The front hood of a cleaning robot has a large opening. This part covers it, hides the electronics and lets infrared sensors look out and down at the floor.

- Opening, half of it as (x, height): corners at (332, 660), (344, 928), (285, 1143) and (106, 1119), all rounded; the other half mirrors it.
- The hood's outer surface on the centreline lies this far ahead of the rear axle: 856 at height 660, 804 at 850, 747 at 1,000 and 670 at 1,135. Toward the sides it curves back by some 75 mm.
- It is bonded onto the outside of the hood. Headlamps begin below height 614. Seen from the front, a marker lamp stands 19 mm outside the opening on each side, between heights of about 1,020 and 1,140.
- People and trolleys bump into it; it is wiped with detergent.
- 200 a year, with no budget for a large injection mould.

It must be dark to the eye, open to infrared and hard to break. Smoked polycarbonate does all three if it is tinted with a dye that passes infrared; carbon black would blind the sensors. Acrylic would crack sooner when a trolley hits it. Alkaline cleaners craze polycarbonate, so the visor is wiped with neutral detergent only. The curve is shallow and has no undercut seen from the front, so a 3 mm sheet is vacuum formed and routed to its outline.

It lies on the hood rather than in the opening. That way no edge has to match the hole, and the hood's cut edge is hidden. The visor overlaps the opening by 18 mm all round, which is the width of the glue joint, and its inside follows the hood's outer surface with 0.1 mm for the adhesive.

The outline is therefore the opening's, 18 mm larger: from height 642 to 1,137 on the centreline, with the top edge rising toward both upper corners. The lower edge stays 28 mm above the headlamps. The sides pass the marker lamps with only 1 mm to spare, so a jig places the visor while it is glued.

The outer edge stands 3.1 mm proud of the hood, where people bump into it. Left square, it would scrape a hand or catch a sleeve, so after routing it is rounded to a radius of 1 mm all round.

The part in build123d (millimetres):

```python
"""Visor."""

import functools
import math
from build123d import *

SHELL_ROWS = (
    (350, 450, -884, 495, 5.2, 6.2), (420, 450, -884, 495, 5.2, 6.2), (490, 450, -883, 495, 5.2, 6.2),
    (570, 449, -874, 490, 5.2, 6.2), (660, 446, -856, 486, 5.2, 6.2), (760, 441, -831, 490, 5.2, 6.3),
    (850, 436, -804, 504, 5.2, 6.5), (930, 430, -776, 506, 5.2, 6.5), (1000, 423, -747, 470, 5.2, 6.0),
    (1070, 412, -712, 398, 5.0, 5.1), (1135, 395, -670, 302, 4.6, 4.3), (1195, 367, -618, 192, 4.2, 3.7),
    (1245, 320, -560, 72, 3.8, 3.2), (1280, 246, -500, -52, 3.3, 2.8), (1300, 150, -430, -166, 2.6, 2.4),
    (1308, 50, -355, -260, 2.0, 2.0))
PLAN_POINTS, CROWN = 40, 0.12
GLAZING = 3
BOND = 0.1
EDGE_R = 1  # on the outer edge, which people bump into
VISOR_EDGE = [(349, 642, 85), (362, 930, 700), (298, 1163, 90), (105, 1137, 200)]


def polar(radius, degrees):
    return radius * math.cos(math.radians(degrees)), radius * math.sin(math.radians(degrees))


def circle_of(radius, count, start=0):
    return [polar(radius, start + 360 * k / count) for k in range(count)]


def outline(points):
    """A face through corners (u, v) or (u, v, radius)."""
    spots, runs, edges = [Vector(p[0], p[1]) for p in points], [], []
    for k, p in enumerate(spots):
        if len(points[k]) < 3:
            runs.append((p, None, p))
            continue
        a, b = (spots[k - 1] - p).normalized(), (spots[(k + 1) % len(spots)] - p).normalized()
        half, r = math.radians(a.get_angle(b)) / 2, points[k][2]
        runs.append((p + a * (r / math.tan(half)), p + (a + b).normalized() * (r / math.sin(half) - r), p + b * (r / math.tan(half))))
    for k, (first, middle, last) in enumerate(runs):
        if (first - runs[k - 1][2]).length > 1e-6:
            edges.append(Edge.make_line(runs[k - 1][2], first))
        if middle is not None:
            edges.append(Edge.make_three_point_arc(first, middle, last))
    face = Face(Wire(edges))
    return face if face.normal_at().Z > 0 else outline(points[::-1])


def both_halves(points):
    return [*points, *((-p[0], *p[1:]) for p in reversed(points))]


def grown(face, by):
    return Face(face.outer_wire().offset_2d(by))


def prism(face, plane, start, end):
    """The face, drawn on the plane, from start to end along the plane's normal."""
    return Solid.extrude(plane.offset(start) * face, plane.z_dir * (end - start))


def plan(z, half, nose, tail, front, rear):
    """Points round one level of the body: a full oval with a slight crown on every side."""
    points = []
    for x, y in circle_of(1, PLAN_POINTS, 90):
        n = rear if y > 0 else front
        reach = (1 - CROWN) * (abs(x) ** n + abs(y) ** n) ** (-1 / n) + CROWN
        points.append(Vector(half * reach * x, (nose + tail) / 2 + (tail - nose) / 2 * reach * y, z))
    return points


def loop(points):
    return Wire([Edge.make_spline(points, periodic=True, parameters=list(range(len(points) + 1)))])


@functools.cache
def lofted(rows, out):
    """The body through the rows, with its surface moved outward by out."""
    levels, wires = [plan(*row) for row in rows], []
    for i, level in enumerate(levels[:-1]):
        ways = [(level[(k + 1) % PLAN_POINTS] - level[k - 1]).cross(levels[i + 1][k] - levels[max(i - 1, 0)][k]).normalized() for k in range(PLAN_POINTS)]
        if i == 0:
            ways = [Vector(w.X, w.Y) / (1 - w.Z ** 2) for w in ways]
        wires.append(loop([p + w * out for p, w in zip(level, ways)]))
    return Solid.make_loft([*wires, loop([p + Vector(0, 0, out) for p in levels[-1]])])


def shell(out=0):
    return lofted(SHELL_ROWS, out)


def visor_prism(more=0):
    edge = outline(both_halves(VISOR_EDGE))
    return prism(grown(edge, more) if more else edge, Plane.XZ, 450, 950)


with BuildPart() as p:
    add(visor_prism())
    add(shell(BOND + GLAZING), mode=Mode.INTERSECT)
    add(shell(BOND), mode=Mode.SUBTRACT)
    outside = p.faces().sort_by(SortBy.AREA)[-2:].sort_by_distance((0, -1000, 900))[0]  # of the two large faces, the one ahead
    fillet(outside.edges(), EDGE_R)

result = p.part
```
